- Closes the underside of a robot's base, to keep dirt off the harness inside. It is hidden once the robot hangs on its pedestal.
- Datum: the base's rim face and its centre.
- Opening to cover: 304 mm across.
- The rim face is a machined recess of 352 mm diameter, with six M5 threads evenly spaced on a 328 mm circle.
- A drain hole, 6 mm across, lies 181 mm from the centre and must stay open.
- The pedestal's plate is 10 mm from the rim face. Cover, screw heads and a gasket of 0.8 mm as pressed must fit in that gap.
- It carries no load, and comes off whenever the harness is changed.
- Dust and spray, but no pressure of water.
- 1,500 a year.

With no load and little depth, a flat disc does the job. It is 348 mm across, so it drops into the 352 mm recess with 2 mm to spare all round and leaves the drain free. That gives a band 22 mm wide on the rim for the gasket.

S235 sheet of 2 mm is too limp to press a solid rubber gasket between screws that are 164 mm apart. To squeeze 1 mm of rubber to 0.8 mm takes about 0.8 N/mm², or 18 N on each millimetre along the band, and a strip of sheet 22 mm wide would bow by some 11 mm under that. As drawn, the cover seals only near its screws, and spray can creep in between them. Before it is made, the gasket must be changed to soft closed-cell sponge rubber, 3 mm thick and pressed to 1.5 mm at the screws instead of 0.8 mm. With that gasket and the 2.75 mm head of a button screw, the stack is 6.3 mm high, and 3.7 mm remain to the pedestal.

The six holes are 5.5 mm for M5, evenly spaced, so the disc goes on in any of six positions and either way up.

It is laser-cut, outline and holes in one run, with no bending and no tool to pay for, and painted against rust.

The model, in FreeCAD:

```python
"""Base cover. z = 0 is its side on the gasket, not the rim face, and z points to the pedestal."""

import math
import FreeCAD as App
import Part
from FreeCAD import Vector

CLEAR = {3: 3.4, 4: 4.5, 5: 5.5, 6: 6.6, 8: 9, 10: 11, 12: 13.5, 16: 18, 20: 24}


def polar(radius, degrees, centre=(0, 0)):
    return centre[0] + radius * math.cos(math.radians(degrees)), centre[1] + radius * math.sin(math.radians(degrees))


def ring(circle, count, start=0, centre=(0, 0)):
    return [polar(circle / 2, start + 360 * k / count, centre) for k in range(count)]


BASE_COVER_R, BASE_COVER_SCREWS = 174, ring(328, 6)
BASE_COVER_T = 2
thickness = BASE_COVER_T
holes = [(BASE_COVER_SCREWS, CLEAR[5])]

flat = Part.makeCylinder(BASE_COVER_R, thickness)
for spots, d in holes:
    for x, y in spots:
        flat = flat.cut(Part.makeCylinder(d / 2, thickness + 2, Vector(x, y, -1)))

result = flat
Part.show(result)
```
